This piece takes one phase, 63 A continuous, from a supply terminal down to a breaker. Six go into each switch, 120,000 a year.

Take the centre of the breaker's clamp as datum. The terminal's clamp is centred 37.5 mm above it. Both clamps are cages 9 mm long and 10 mm wide inside, with an M5 screw pressing from the front.

The piece is pushed up into the terminal block through a slot 8 × 2.46 mm. The slot's wall ends at 32.7 mm, and has a spring arm at either edge. The piece must stay in the block during handling.

An M3 screw at 24 mm holds the ring lug of a sensing wire. The lug has a 4 mm wide tab that hooks over the piece's edge 5.6 mm to the left of the screw, so that it can't turn.

Neighbouring phases stand 18 mm apart and need 5.5 mm of clearance.

Slot and cages call for a flat bar 8 mm wide. At 2.5 mm thick it is a light press in the slot and has 20 mm² of copper, so 63 A gives 3.2 A/mm². It is 46.5 mm long and fills both cages to their ends.

An M3 hole in an 8 mm bar would leave 12.5 mm², or 5 A/mm². The bar therefore widens to 11 mm round the hole, which restores (11 - 3) × 2.5 = 20 mm². The same pad gives the lug's tab a straight edge to hook over, and leaves 7 mm to the next phase's pad, or 6.1 mm from the tab.

Two barbs, 0.45 mm high and 3 mm long, push the spring arms aside and catch behind the wall.

The whole outline is flat, so the link is tapped and blanked from copper strip without any bend. Tin keeps the clamped faces from oxidising.

The model, in OpenSCAD:

```openscad
// Supply link, lying on its back: Y is up and Z points to the front.
// The origin is the sensing screw's centre on the rear face, 24 mm above the centre of the breaker's clamp.
// BLOCK_Z, SENSE_Z and BREAKER_Z are heights in the whole switch, and BAR_D is a depth in it.

$fn = 96;
eps = 0.01;

DRAFT = 0.6;
M3 = 3;
BLOCK_Z = 145;
CELL = [15, 9.4];  // room for a cage
// tongues in all clamps; BAR_D is their rear face
BAR_W = 8;
BAR_T = 2.5;
BAR_D = 25.5;
BARB = [0.45, 3];  // height and length
CAGE_L = 9;
CLAMP_L = 11;
CLAMP_HEAD_H = 2.6;
CELL_ROOF = BAR_D + BAR_T + CLAMP_L + CLAMP_HEAD_H + 0.1;
SENSE_Z = 131.5;
SENSE_PAD = 11;
BREAKER_Z = 73;
POLE_CLAMP = 34.5;

function unit(v) = v / norm(v);

// The arc that rounds corner p between its neighbours a and b.
function fillet(a, p, b, r) =
    let (
        back = unit(a - p),
        ahead = unit(b - p),
        half = acos(back * ahead) / 2,
        centre = p + unit(back + ahead) * r / sin(half),
        start = p + back * r / tan(half) - centre,
        turn = sign(cross(ahead, back)) * (180 - 2 * half),
        from = atan2(start.y, start.x),
        steps = max(2, ceil($fn * abs(turn) / 360))
    )
    [for (i = [0 : steps])
        let (t = from + turn * i / steps)
        centre + r * [cos(t), sin(t)]];

// A closed outline through [x, y, corner radius].
module outline(points) {
    n = len(points);
    spots = [for (p = points) [p.x, p.y]];
    polygon([
        for (k = [0 : n - 1])
            let (r = points[k][2])
            each r > 0
                ? fillet(spots[(k + n - 1) % n], spots[k], spots[(k + 1) % n], r)
                : [spots[k]]
    ]);
}

// A whole outline from its right half.
function mirrored(points) = concat(
    points,
    [for (k = [len(points) - 1 : -1 : 0]) [-points[k].x, points[k].y, points[k][2]]]
);

function lean(height, draft = DRAFT) = height * tan(draft);

low = BREAKER_Z + POLE_CLAMP - CAGE_L / 2 - SENSE_Z;

top = BLOCK_Z + CAGE_L / 2 - SENSE_Z;
pad = SENSE_PAD / 2;
shoulder = 2;
corner = 1.2;
wall = BLOCK_Z - CELL[1] / 2 - lean(CELL_ROOF - BAR_D - BAR_T) - SENSE_Z;
barb = [
    [BAR_W / 2, wall, 0],
    [BAR_W / 2 + BARB[0], wall, 0.25],
    [BAR_W / 2, wall + BARB[1], corner]
];
foot = [
    [BAR_W / 2, low, corner],
    [BAR_W / 2, -pad, corner],
    [pad, shoulder - pad, corner]
];

difference() {
    linear_extrude(BAR_T)
        outline(mirrored(concat(
            foot,
            [[pad, pad - shoulder, corner], [BAR_W / 2, pad, corner]],
            barb,
            [[BAR_W / 2, top, corner]]
        )));
    translate([0, 0, -eps])
        cylinder(d = M3, h = BAR_T + 2 * eps);
}
```
